- Fastens a toy's head to its body from inside the head, and keeps the head's two shells together at the chin. The child will lift the 500 g toy by its head.
- Datum: middle of the body's top pad; x across, y back.
- Head floor: 2.2 mm thick, lying on the pad. It is split along y = 0 and rises 0.7° to front and rear.
- Opening in it: 28 mm front to rear, corners of 5 mm. It is 40 mm wide at front and rear and 42 mm at the split.
- Pad: 2.2 mm thick in the middle; its top rises to front and rear with the floor. It has 3 mm holes at (±14.8, ±8.8), reached only from below.
- Sixteen thin leads pass through a 20 by 16 mm hole in the pad's middle.
- The head must sit without rattle.
- Yearly number: 50,000.

The screws can only come from below, so this piece has to be the nut. It is an ABS frame laid inside the head, with a 2 mm flange, 46 by 34 mm, that overlaps the opening by 2 to 3 mm.

Under the flange a rim fills the opening with 0.15 mm of gap. It follows the widening toward the split, so it locates both shells at once. Its hollow is 36 by 24 mm, so that the bosses run 0.4 mm into the rim. A hollow of 37 by 25 mm can't be moulded: it leaves a slit of only about 0.1 mm, 1.8 mm deep, round the outer side of each boss.

Four bosses take 2.6 by 8 mm screws. The pad and the gap above it use 2.5 mm of their length there and 5.5 mm goes into the boss, which rises 3 mm above the flange for that. The bosses end 0.15 mm above the pad. The head's floor is gripped first, and then they land and spare it from being crushed. A gap of 0.05 mm is too little: the floor's thickness and the clamp's step can each be 0.05 mm off, and the head is then up to 0.05 mm loose. It would rattle, and its shells could part at the chin, where only this grip holds them. Of 0.15 mm, at least 0.05 mm is always left. If some bosses then don't land, no harm is done: even 1,000 N from the four screws is under 3 MPa on the 380 mm² of floor under the flange.

The underside slopes with the floor, so the flange bears over its whole width. The middle repeats the pad's 20 by 16 mm hole for the leads.

Thread-forming screws must be pushed to start, and nothing in the closed head keeps the clamp from rising. So a hook, put up through the lead hole beside the leads, pulls it down until two screws in opposite corners have drawn it tight.

CAD program (FreeCAD, mm):

```python
"""Neck clamp, drawn in its place in the toy: z is up from the table, and the middle of the pad's top is at (0, 6, 90)."""

import math
import FreeCAD as App
import Part
from FreeCAD import Vector

draft = 0.7
slope = math.tan(math.radians(draft))
shut_lean = 4  # where a mould's core shuts on its cavity
shut_slope = math.tan(math.radians(shut_lean))
wall = 2.2
big_pilot = 2.05
big_boss = 5.8
head_y = 6
chin_z = 90
neck_size = (40, 28)
neck_hole = (20, 16)
neck_screws = [(x, head_y + y) for x in (-14.8, 14.8) for y in (-8.8, 8.8)]


def peg(root, tip, d, taper=slope):
    """A boss or a cored hole, d across at its tip and wider toward its root by the draft."""
    run = Vector(*tip) - Vector(*root)
    return Part.makeCone(d / 2 + run.Length * taper, d / 2, run.Length, Vector(*root), run)


def pilot(mouth, bottom, d):
    """The cored hole for a thread-forming screw."""
    taper = math.tan(math.radians(0.55))
    return peg(mouth, bottom, d + 0.08 - 2 * taper * (Vector(*bottom) - Vector(*mouth)).Length, taper)


def oblong(z, size, corner, height):
    """A block with rounded upright edges, centred on the head's seam."""
    block = Part.makeBox(size[0], size[1], height, Vector(-size[0] / 2, head_y - size[1] / 2, z))
    return block.makeFillet(corner, [e for e in block.Edges if e.BoundBox.ZLength > height / 2])


def grown(size, by):
    return tuple(v + 2 * by for v in size)


def wedge(z, rise=slope):
    """All above a floor at z that rises to both sides of the head's seam, as a rule by the draft."""
    points = [(head_y - 60, z + 60 * rise), (head_y, z), (head_y + 60, z + 60 * rise), (head_y + 60, z + 90), (head_y - 60, z + 90)]
    outline = Part.makePolygon([Vector(-70, y, h) for y, h in points + points[:1]])
    return Part.Face(outline).extrude(Vector(140, 0, 0))


def neck_plug(z, height, inset=0.0):
    """The neck's opening widens toward the seam, so that the moulds shut along its sides without rubbing."""
    half_x, half_y = (size / 2 - inset for size in neck_size)
    points = [Vector(u * (half_x + half_y * shut_slope * (v == 0)), head_y + v * half_y, z) for u, v in ((1, -1), (1, 0), (1, 1), (-1, 1), (-1, 0), (-1, -1))]
    plug = Part.Face(Part.makePolygon(points + points[:1])).extrude(Vector(0, 0, height))
    corners = [e for e in plug.Edges if e.BoundBox.ZLength > height / 2 and abs(e.CenterOfMass.y - head_y) > 1]
    return plug.makeFillet(5, corners)


top = chin_z + wall + 2
clamp = oblong(chin_z, grown(neck_size, 3), 8, top - chin_z)
clamp = clamp.common(wedge(chin_z + wall))
clamp = clamp.fuse(neck_plug(chin_z + 0.4, wall, 0.15)).removeSplitter()
clamp = clamp.cut(oblong(chin_z + 0.4, grown(neck_size, -2), 3.6, wall - 0.4))  # the bosses run into the rim
for x, y in neck_screws:
    clamp = clamp.fuse(peg((x, y, top), (x, y, chin_z), big_boss + 1.4)).removeSplitter()
    clamp = clamp.fuse(peg((x, y, top), (x, y, top + 3), big_boss)).removeSplitter()
    clamp = clamp.cut(pilot((x, y, chin_z), (x, y, top + 3), big_pilot))
clamp = clamp.common(wedge(chin_z + 0.15))  # the head's floor is gripped before the bosses land
clamp = clamp.cut(oblong(chin_z, neck_hole, 5, top - chin_z))  # for the leads, and the hook that holds the clamp down for its screws

result = clamp.removeSplitter()
Part.show(result)
```
